Needed is the seat between an adjusting bolt and the top of a compression spring that holds up the torque arm of a conveyor drive. The spring is 32 mm outside and 22.6 mm inside, and pushes with 428 N as set; when the arm rocks 2.5° to its stop it shortens by another 19.5 mm at 20.4 N/mm, to about 825 N. The M12 bolt comes down on the spring's axis through the arm's ear, whose underside is 31 mm above the spring's end, and is turned under load to set the force; a 16 mm tube stands parallel to the spring, 31 mm from axis to axis. It works in a dry, dusty hall, and 400 a year are wanted.

The cup centres the spring, spreads the bolt's push on its end coil and lets the bolt turn. All its faces are round, so it is turned from S235 bar, from both ends, and zinc-plated.

A 21.6 mm spigot enters the spring by 12 mm with 0.5 mm of play all round, and tapers at its tip to find the coil. The collar is as wide as the spring, 32 mm, which leaves 7 mm to the tube beside it. It is 3 mm thick. At 825 N, with the coil's middle 2.9 mm outside the spigot, it bends with about 23 N/mm².

Above the collar a 20 mm body holds a socket 12.2 mm wide and 16 mm deep. The bolt's end stands on its floor and can turn there while the cup stays still on the spring. The cup rises 26 mm above the spring's end and so fits under the ear with 5 mm to spare.

CAD program (CadQuery, mm):

```python
"""Spring cup. From the spring's end: a spigot in the spring, a collar, and a socket for the adjusting bolt."""

import cadquery as cq

OVERLOAD_SPRING_D = 32
OVERLOAD_SPRING_WIRE = 4.7
CUP_D, CUP_L, CUP_COLLAR, CUP_SPIGOT, CUP_SOCKET, CUP_BORE = 20, 26, 3, 12, 16, 12.2

spigot, collar, body, floor = OVERLOAD_SPRING_D / 2 - OVERLOAD_SPRING_WIRE - 0.5, OVERLOAD_SPRING_D / 2, CUP_D / 2, CUP_L - CUP_SOCKET

result = (
    cq.Workplane("XZ")
    .polyline([
        (0, -CUP_SPIGOT), (spigot - 1.5, -CUP_SPIGOT), (spigot, 4 - CUP_SPIGOT), (spigot, 0),
        (collar, 0), (collar, CUP_COLLAR), (body, CUP_COLLAR),
        (body, CUP_L - 1), (body - 1, CUP_L), (CUP_BORE / 2, CUP_L), (CUP_BORE / 2, floor), (0, floor),
    ])
    .close()
    .revolve(360, (0, 0, 0), (0, 1, 0))
)
```
